A tracked robot of about 77 kg runs its tracks on hollow hubs. Each hub turns in two bearings, one in each of two parallel hull plates. This part holds one bearing and its seal in a plate.

- Plate: 8 mm thick on one side of the track, 10 mm on the other, with a 72 mm H7 bore. One part must suit both.
- Bearing: sealed, 40 x 62 x 12 mm, its outer ring pressed in.
- Lip seal: 40 x 52 x 5 mm, on the side away from the track.
- Before the seal goes in, a tube must reach the bearing's inner ring from that side, to back it under the press.
- Radial load: up to 2.5 kN.
- A turning sprocket's boss, 55 mm across, starts 9.5 mm from the plate's face on the seal side.
- Grit and splashed water.
- 16 a year.

A 12 mm bearing is wider than either plate, so it can't sit in the plate itself. I turn a flanged housing from 6061. Its 12 mm spigot fills the 72 mm bore and stands 2 or 4 mm through, so one part suits both plates.

The bearing seat is bored to 61.98 mm, which presses the outer ring by 0.02 mm. That leaves a 5 mm wall. The load is mild: 2,500 N over 72 x 8 mm of plate bore is about 4 MPa.

The flange is 96 mm across and 8 mm thick. It takes the 5 mm seal in a 52 mm bore and stays 1.5 mm clear of the sprocket. The same bore forms the bearing's shoulder and lets the press tube through. Six countersunk M4 screws on an 82 mm circle hold it to the plate.

The part in build123d (millimetres):

```python
"""Bearing housing."""

from math import cos, hypot, radians, sin
from build123d import *

DOWN = (0, 0, -1)
HANGING = (Align.CENTER, Align.CENTER, Align.MAX)


def circle_of(count, across, start=0):
    return [(across / 2 * cos(radians(start + 360 * k / count)), across / 2 * sin(radians(start + 360 * k / count))) for k in range(count)]


def on(points, z):
    return [(x, y, z) for x, y in points]


CLEARANCE = {3: 3.4, 4: 4.5, 5: 5.5, 6: 6.6, 8: 9}
SINK = 2.24  # ISO 10642 head, in diameters
SLIP = 0.03
TIGHT = 0.02
BEARINGS = {  # bore, outside, width
    "6908": (40, 62, 12), "6811": (55, 72, 9), "6808": (40, 52, 7), "6005": (25, 47, 12), "7202": (15, 35, 11),
    "6002": (15, 32, 9), "6902": (15, 28, 7), "6802": (15, 24, 5), "685": (5, 11, 5), "RB2008": (20, 36, 8), "6805": (25, 37, 7), "32908": (40, 62, 15),
    "6806": (30, 42, 7), "688": (8, 16, 5)}
LIGHT_SEATS = ("6005", "6902", "6802", "6805", "6806", "688", "685")
SEATS = {size: (outside - (TIGHT / 2 if size in LIGHT_SEATS else TIGHT), width) for size, (_, outside, width) in BEARINGS.items()}  # housing bore, depth
HOUSING_D, HOUSING_FLANGE, HOUSING_SCREWS = 72, 8, circle_of(6, 82)
LIP_SEAL = (40, 52, 5)


def drill(points, normal, d, depth):
    with Locations(*[Plane(p, z_dir=normal) for p in points]):
        Cylinder(d / 2, depth, align=HANGING, mode=Mode.SUBTRACT)


def clear(points, normal, m, depth):
    drill(points, normal, CLEARANCE[m], depth)


def sink(points, normal, m, depth):
    clear(points, normal, m, depth)
    with Locations(*[Plane(p, z_dir=normal) for p in points]):
        Cone(m / 2, SINK * m / 2, (SINK - 1) * m / 2, align=HANGING, mode=Mode.SUBTRACT)


def broken(profile, edge=0.5):
    """A turned profile (radius, z), anticlockwise, with a lead-in chamfer on each outside corner."""
    out = []
    for a, b, c in zip(profile[-1:] + profile, profile, profile[1:] + profile[:1]):
        u, v = (b[0] - a[0], b[1] - a[1]), (c[0] - b[0], c[1] - b[1])
        lu, lv = hypot(*u), hypot(*v)
        size = edge if min(lu, lv) > 3 * edge else 0.3 if min(lu, lv) > 0.9 else 0
        if size and b[0] > 0 and u[0] * v[1] - u[1] * v[0] > 0.99 * lu * lv:
            out += [(b[0] - u[0] * size / lu, b[1] - u[1] * size / lu), (b[0] + v[0] * size / lv, b[1] + v[1] * size / lv)]
        else:
            out.append(b)
    return out


def stepped(outside, inside=None, edge=0.5):
    """The profile of a turned piece from its steps, each list running z, diameter, z, diameter ... z."""
    run = lambda steps: [(d / 2, z) for k, d in enumerate(steps[1::2]) for z in (steps[2 * k], steps[2 * k + 2])]
    return broken(run(outside) + run(inside or [outside[0], 0, outside[-1]])[::-1], edge)


def section(profile):
    with BuildSketch(Plane.XZ) as half:
        Polygon(*profile, align=None)
    return half.sketch


BEARING_HOUSING = stepped([-HOUSING_FLANGE, 96, 0, HOUSING_D - SLIP, 12], [-HOUSING_FLANGE, LIP_SEAL[1], 0, SEATS["6908"][0], 12])

with BuildPart() as housing:
    revolve(section(BEARING_HOUSING), Axis.Z)
    sink(on(HOUSING_SCREWS, -HOUSING_FLANGE), DOWN, 4, HOUSING_FLANGE)

result = housing.part
```
